Design one half of a track sprocket that is split across its width. Two identical halves meet face to face on a plane, which is the datum together with the axis.

1. The rubber belt has one central row of drive lugs at 50 mm pitch. They are 32 mm wide and 18 high, 20 mm long at the root and 10 at the tip. The belt's cords lie 5.5 mm outside its inner face.
2. One turn moves the belt 600 mm. Speed is 100 rpm.
3. The hub is 38 mm in diameter. Its flange, 102 mm across, bears on one half's outer face and the bolts' 24 mm washers on the other's, each face 24 mm from the datum.
4. Four metal sleeves, 16 mm across on an 84 mm circle, bring in the torque: 120 Nm peak for the pair.
5. Stones and mud come in with the belt and must get out again.
6. Quantity: 80 a year.

A turn of 600 mm at 50 mm pitch means twelve pockets. The cord radius is 600 / 2π = 95.5 mm, so the belt rests on a 90 mm rim radius.

Acetal runs against rubber and grit without corroding, and machines quickly. Each half is turned from a plate round, then its pockets and holes are milled. Splitting the sprocket opens the pockets to the cutter: each half has them 18 mm deep from the joint, giving 36 mm for the 32 mm lugs. Their floor lies 3 mm below the lug tips.

A 22 mm hole at each pocket's floor opens to the outer face, so the lugs push stones out. It leaves 13.2 mm of tooth between holes. If one lug takes the whole 1,257 N, each half bends under 629 N at 13 mm, about 12 MPa.

The rim reaches 40 mm from the joint to carry the belt. Torque presses the sleeves into the acetal at only 1 MPa.

CAD program (CadQuery, mm):

```python
"""Sprocket half."""

import math
import cadquery as cq


def polar(r, angle):
    return r * math.cos(math.radians(angle)), r * math.sin(math.radians(angle))


def ring(d, count, start=0):
    return [polar(d / 2, start + 360 * k / count) for k in range(count)]


LUG_H = 18
GROOVE_W = 36
TEETH = 12
SPROCKET_R = 90
HUB_D = 38
SPROCKET_WEB = 24
SPROCKET_HALF = 40
SPROCKET_PCD = 84
SPROCKET_SLEEVE_D = 16


def chamfered(profile):
    """The corners of a turned profile; (r, z, c) stands for a chamfer of c."""
    points = []
    for a, p, b in zip(profile[-1:] + profile[:-1], profile, profile[1:] + profile[:1]):
        if len(p) < 3:
            points.append(p)
        else:
            points += [tuple(p[k] + (q[k] - p[k]) * p[2] / math.dist(p[:2], q[:2]) for k in (0, 1)) for q in (a, b)]
    return points


def holes(points, d):
    """Cutters for holes through all."""
    return cq.Workplane("XY").pushPoints(points).circle(d / 2).extrude(SPROCKET_HALF, both=True)


SPROCKET_HALF_BLANK = [(HUB_D / 2 + 0.05, 0, 0.5), (SPROCKET_R, 0), (SPROCKET_R, SPROCKET_HALF, 2), (SPROCKET_R - 8, SPROCKET_HALF, 1), (SPROCKET_R - 8, SPROCKET_WEB), (HUB_D / 2 + 0.05, SPROCKET_WEB, 0.5)]
TOOTH_GAP = [(SPROCKET_R + 4, -17), (SPROCKET_R + 4, 17), (SPROCKET_R - LUG_H - 3, 8), (SPROCKET_R - LUG_H - 3, -8)]
TOOTH_GAP_FILLET = 4.5
SPROCKET_BOLTS, SPROCKET_HOLES, SPROCKET_HOLE_D = ring(SPROCKET_PCD, 4, 45), ring(78, 4), 28
RELIEFS, RELIEF_D = ring(136, TEETH), 22  # each pocket's floor opens to both faces, so that the lugs push stones out


def make_sprocket_half():
    """Two of these, face to face, make a sprocket: the rims carry the belt, the pockets take its lugs."""
    part = (
        cq.Workplane("XZ")
        .polyline(chamfered(SPROCKET_HALF_BLANK))
        .close()
        .revolve(360, (0, 0, 0), (0, 1, 0))
    )
    gap = (
        cq.Workplane("XY")
        .polyline(TOOTH_GAP)
        .close()
        .extrude(GROOVE_W / 2)
        .edges("|Z")
        .edges("<X")
        .fillet(TOOTH_GAP_FILLET)
    )
    for k in range(TEETH):
        part = part.cut(gap.rotate((0, 0, 0), (0, 0, 1), 360 * k / TEETH))
    return (
        part.cut(holes(RELIEFS, RELIEF_D))
        .cut(holes(SPROCKET_BOLTS, SPROCKET_SLEEVE_D))
        .cut(holes(SPROCKET_HOLES, SPROCKET_HOLE_D))
    )


result = make_sprocket_half()
```
